Technicians pull a power supply out of a server by a swinging handle, and this is its load-carrying frame. The pull is 100 N, at worst in the middle of the bar. Datum is the middle of the pivot axis, which runs across the case, 4 mm in front of its front wall. Two steel ears have their inner faces 17.1 either side of the datum, and the frame turns inside them on 3 mm pins. The ears are rounded at 3.5 about the pins and widen to 9.2 high at the wall. A spring washer of 7 diameter sits on each pin, on the frame's inner side. A plastic grip, 3.2 thick and 8.4 high, will be moulded round the bar and the ends of the arms, from 9 to 17.5 in front of the axis; with it on, nothing may pass 20.4 to either side, because of a socket. The handle swings 78° up and down. Leave as much finger width as you can. Quantity: 200,000 a year.

The bar decides the material. Taken alone and free at its ends, it sees 100 × 36.9 / 4 = 920 N·mm on a section modulus of 6.2 × 1² / 6 = 1.03 mm³, or 890 MPa. The grip will share that, but I don't want to depend on plastic, so the frame is 420 stainless strip, 1 x 6.2, formed soft in a progressive die and hardened to 46 HRC.

The arms run 0.05 inside the ears. In front of the ears they step out by 1.9 each. That puts the grip's outside at 20.05, just within the limit, and leaves 33.7 between its arms. Straight arms would leave 29.9.

Round eyes of 6.2 end the arms, with 3.2 holes for free play on the pins. At 50 N an arm the metal beside each hole sees 50 / 3 = 17 MPa. Bends have a 1.5 inside radius.

The part in FreeCAD (millimetres):

```python
"""Handle bail."""

import math

import FreeCAD as App
import Part
from FreeCAD import Vector

T = 0.8  # sheet
EAR = 17.9
PIVOT_Y = -4
PIVOT_D = 3
BAIL_T, BAIL_R, BAIL_H, BAIL_STEP, BAIL_STEP_Y = 1, 1.5, 6.2, 1.9, -8.9
GRIP_T = 3.2
GRIP_YS = (-13, -21.5)
ARM = EAR - T - BAIL_T / 2 - 0.05
X = Vector(1, 0, 0)


def upright_edges(shape):
    return [e for e in shape.Edges if e.BoundBox.ZLength > BAIL_H / 2]


def bail_block(d):
    """Block within the handle's centre line grown by d, about the middle of its pivot axis."""
    step, front = BAIL_STEP_Y - PIVOT_Y, GRIP_YS[1] + GRIP_T / 2 - PIVOT_Y
    mitre = d * math.tan(math.atan(1 / 1.2) / 2)
    half = [
        (ARM + d, 0),
        (ARM + d, step + mitre),
        (ARM + BAIL_STEP + d, step - 1.2 * BAIL_STEP + mitre),
        (ARM + BAIL_STEP + d, front - d),
    ]
    outline = half + [(-x, y) for x, y in reversed(half)]
    points = [Vector(x, y, -BAIL_H / 2) for x, y in outline]
    block = Part.Face(Part.makePolygon(points + points[:1])).extrude(Vector(0, 0, BAIL_H))

    r = BAIL_R + BAIL_T / 2  # bend radius of the centre line
    edges = [e for e in upright_edges(block) if e.CenterOfMass.y < step - BAIL_STEP / 2]
    block = block.makeFillet(r + d, edges)
    edges = [e for e in upright_edges(block) if abs(e.CenterOfMass.y - step) < BAIL_T / 2]
    return block.makeFillet(r - d, edges)


bail = bail_block(BAIL_T / 2).cut(bail_block(-BAIL_T / 2))

for x in (-ARM, ARM):
    eye = Part.makeCylinder(BAIL_H / 2, BAIL_T, Vector(x - BAIL_T / 2, 0, 0), X)
    bail = bail.fuse(eye)

pivot = Part.makeCylinder(PIVOT_D / 2 + 0.1, 2 * (ARM + BAIL_T), Vector(-ARM - BAIL_T, 0, 0), X)

result = bail.cut(pivot).removeSplitter()
Part.show(result)
```
